A floor robot's two drive wheels sit in a turning carrier whose gears are open below. They need a cover against hair and dust, which also keeps the axle in when the robot is lifted. Datum: the carrier's upright axis at floor level.

- Stay at least 4 mm off the floor, so that crumbs pass. The robot's underside is at z = 5, with a round opening of 47 mm.
- Carrier: its case ends at z = 5.5. Two hooks, 6 mm wide, come down at y = ±16.5 to z = 4.6, with barbs that point outward, to 17.2, and catch at z = 7.2.
- Wheels: 28 mm across, axle at z = 14, between 11.2 and 16.8 mm from the axis on both sides.
- Axle bearings: slots in the case's walls at x = ±9 to ±10.6, open below. On the +x side 3.25 mm wide at the axle, on the -x side 6.45 mm.
- It must come off again for cleaning out hair.
- 100,000 a year.

The cover carries almost nothing: the robot's weight pushes the axle up, away from it. A thin ABS moulding is enough.

It is a 1.5 mm plate at z = 4 to 5.5, and 44.5 mm across. Ahead of the wheels and behind them, that leaves a gap of about 1.2 mm in the robot's opening, which keeps most hair out while the carrier turns freely. A rim 3 mm high stiffens it and lengthens the gap.

Two openings, 26.4 mm long, let the wheels through. They are cut through the rim too, as the wheels are nearly that long at its height. They also run out through the plate's edge, so outside each wheel a gap of up to 6.7 mm stays open. Hair can reach the wheels and the axle's ends there, but the gears stay shut in between the case and the plate.

Two pillars rise into the slots and close the bearings from below, one to z = 12.4 and the wider one to 10.8. Each hook lands in a pocket, open underneath, whose roof its barb holds by 0.6 mm. A thin blade from below can press the hooks inward and free the cap.

The model, in FreeCAD:

```python
"""Swivel cap."""

import math

import FreeCAD as App
import Part
from FreeCAD import Vector

THIN_WALL = 1.5
DRAFT = 1
CAP_D = 44.5
WHEEL_D = 28
WHEEL_W = 5.5
WHEEL_X = 14
AXLE_Z = WHEEL_D / 2
SHAFT_D = 3
RUN = 0.25
CAP_Z = 4
CHEEK_X = 8.9
HOOK_Y = 16.5
HOOK_W = 6
HOOK_Z = 7.2
SLEEVE_D = 6.2


def plan(x0, x1, y0, y1, z, r=0):
    """A rectangular wire at height z, with corners of radius r."""
    corners = [Vector(x0 + r, y0 + r, z), Vector(x1 - r, y0 + r, z),
               Vector(x1 - r, y1 - r, z), Vector(x0 + r, y1 - r, z)]
    if not r:
        return Part.makePolygon(corners + corners[:1])
    arcs = [Part.makeCircle(r, c, Vector(0, 0, 1), a, a + 90) for c, a in zip(corners, (180, 270, 0, 90))]
    edges = []
    for arc, following in zip(arcs, arcs[1:] + arcs[:1]):
        start = arc.valueAt(arc.LastParameter)
        end = following.valueAt(following.FirstParameter)
        edges += [arc, Part.makeLine(start, end)]
    return Part.Wire(edges)


def stand(x0, x1, y0, y1, z0, z1, r=0, draft=DRAFT):
    """A block from z0 up to z1; it narrows by the draft on the way."""
    x0, x1 = sorted((x0, x1))
    y0, y1 = sorted((y0, y1))
    base = plan(x0, x1, y0, y1, z0, r)
    if not draft:
        return Part.Face(base).extrude(Vector(0, 0, z1 - z0))
    inset = (z1 - z0) * math.tan(math.radians(draft))
    top = plan(x0 + inset, x1 - inset, y0 + inset, y1 - inset, z1, r - inset if r else 0)
    return Part.makeLoft([base, top], True, True)


CAP_TOP = CAP_Z + THIN_WALL
AXLE_BEARINGS = [(1, SHAFT_D + RUN), (-1, SLEEVE_D + RUN)]  # side, width


def cap_pockets(grow=0):
    return [stand(-HOOK_W / 2 - 0.8 - grow, HOOK_W / 2 + 0.8 + grow,
                  s * (HOOK_Y - 2.6 - grow), s * (HOOK_Y + 2 + grow),
                  CAP_Z, HOOK_Z + 0.1 + grow, 0.5 + grow) for s in (1, -1)]


inner = WHEEL_X - WHEEL_W / 2 - 0.6
profile = [(0, CAP_Z), (CAP_D / 2 - 0.1, CAP_Z), (CAP_D / 2, CAP_TOP), (CAP_D / 2 - 0.05, CAP_TOP + 3), (CAP_D / 2 - 1.3, CAP_TOP + 3),
           (CAP_D / 2 - 1.4, CAP_TOP), (0, CAP_TOP)]
points = [Vector(r, 0, z) for r, z in profile]
cap = Part.Face(Part.makePolygon(points + points[:1])).revolve(Vector(0, 0, 0), Vector(0, 0, 1), 360)
rim = [e for e in cap.Edges if isinstance(e.Curve, Part.Circle) and abs(e.CenterOfMass.z - CAP_Z) < 0.001]
cap = cap.makeFillet(1, rim)

cap = cap.fuse(cap_pockets(1.3)).removeSplitter()
cap = cap.cut(cap_pockets())
for s, d in AXLE_BEARINGS:
    cap = cap.cut(stand(s * inner, s * CAP_D, -13.2, 13.2, CAP_Z, CAP_TOP + 3, 1.5, 0))
    cap = cap.cut(stand(-HOOK_W / 2 - 0.4, HOOK_W / 2 + 0.4, s * (HOOK_Y - 2.4), s * (HOOK_Y + 0.1), HOOK_Z, HOOK_Z + 2, 0, 0))
    # Pillars close the axle's bearings from below.
    cap = cap.fuse(stand(s * (CHEEK_X + 0.05), s * (inner - 0.1), -d / 2 - 0.05, d / 2 + 0.05, CAP_TOP, AXLE_Z - d / 2))

result = cap.removeSplitter()
Part.show(result)
```
